- Standpipe that lifts a cooling spray head above its valve on a firefighting robot.
- Datum: the valve's outlet face, z away from the valve.
- Valve: female G3/8 thread, 13 deep below z 0.
- Spray head: lower face at z 84, top at z 186, with a female G1/4 thread 14 deep.
- A G1/4 lock nut, 5 high, fits directly below the head.
- Flow 10 L/min, pressure up to 1.0 MPa.
- A hand may pull the top of the head sideways with 200 N.
- Rain, spray, frost and radiant heat.
- 200 a year.

The weakest place is the 11.4 mm relief below the upper thread. A pull of 200 N at the head's top bends it with 200 × 0.111 = 22 N m. With a 7 mm bore the section modulus is 125 mm³, so the stress is 178 MPa. 304 yields at about 205, so a wider bore would soon use up the margin; 7 mm already passes the flow at 4.3 m/s.

Ordinary thin tube has no wall to spare for threads, so I turn the pipe from thick stainless tube and passivate it.

The lower G3/8 end is 11 long, and a 19 mm collar above it stops on the valve. The shaft is 14 mm, with a 1 mm radius at the collar where the bending is high.

The G1/4 thread starts at z 77.5. That leaves room for the lock nut below z 84 and puts 11 mm into the head.

CAD program (FreeCAD, mm):

```python
"""Sprinkler pipe."""

import math

import FreeCAD as App
import Part
from FreeCAD import Vector

G_THREE_EIGHTHS = (16.66, 1.337)
G_QUARTER = (13.16, 1.337)
VALVE_Z = 48
VALVE_L = 64
SPRAY_HEAD_Z = 196
SPRAY_PIPE_L = SPRAY_HEAD_Z - VALVE_Z - VALVE_L
SPRAY_SHOULDER = SPRAY_PIPE_L - 9  # leaves thread for the lock nut under the head


def section(*corners):
    """The half section of a round piece through (diameter, z); a third number chamfers that square corner, or rounds it if negative."""
    points = []
    for before, here, after in zip(corners[-1:] + corners[:-1], corners, corners[1:] + corners[:1]):
        at, edge = Vector(here[0] / 2, 0, here[1]), here[2] if len(here) > 2 else 0
        u, v = [(Vector(p[0] / 2, 0, p[1]) - at).normalize() * abs(edge) for p in (before, after)]
        points.append((edge, at + u, at + (u + v) * (1 - math.sqrt(0.5)), at + v))
    edges = []
    for (edge, start, middle, end), following in zip(points, points[1:] + points[:1]):
        if edge > 0:
            edges.append(Part.LineSegment(start, end).toShape())
        elif edge < 0:
            edges.append(Part.Arc(start, middle, end).toShape())
        edges.append(Part.LineSegment(end, following[1]).toShape())
    return Part.Face(Part.Wire(edges))


def pipe_end(thread, z, way, length=11):
    """The corners of a male pipe thread with its relief, from a shoulder at z to the bore."""
    d, relief = thread[0], round(thread[0] - 1.75, 1)
    return (relief, z), (relief, z + 2.5 * way), (d, z + 2.5 * way), (d, z + length * way, 1), (7, z + length * way)


profile = section(*pipe_end(G_THREE_EIGHTHS, 0, -1)[::-1], (19, 0), (19, 10, 1), (14, 10, -1), (14, SPRAY_SHOULDER),
                  *pipe_end(G_QUARTER, SPRAY_SHOULDER, 1, SPRAY_PIPE_L + 11 - SPRAY_SHOULDER))
pipe = profile.revolve(Vector(0, 0, 0), Vector(0, 0, 1), 360)

result = pipe
Part.show(result)
```
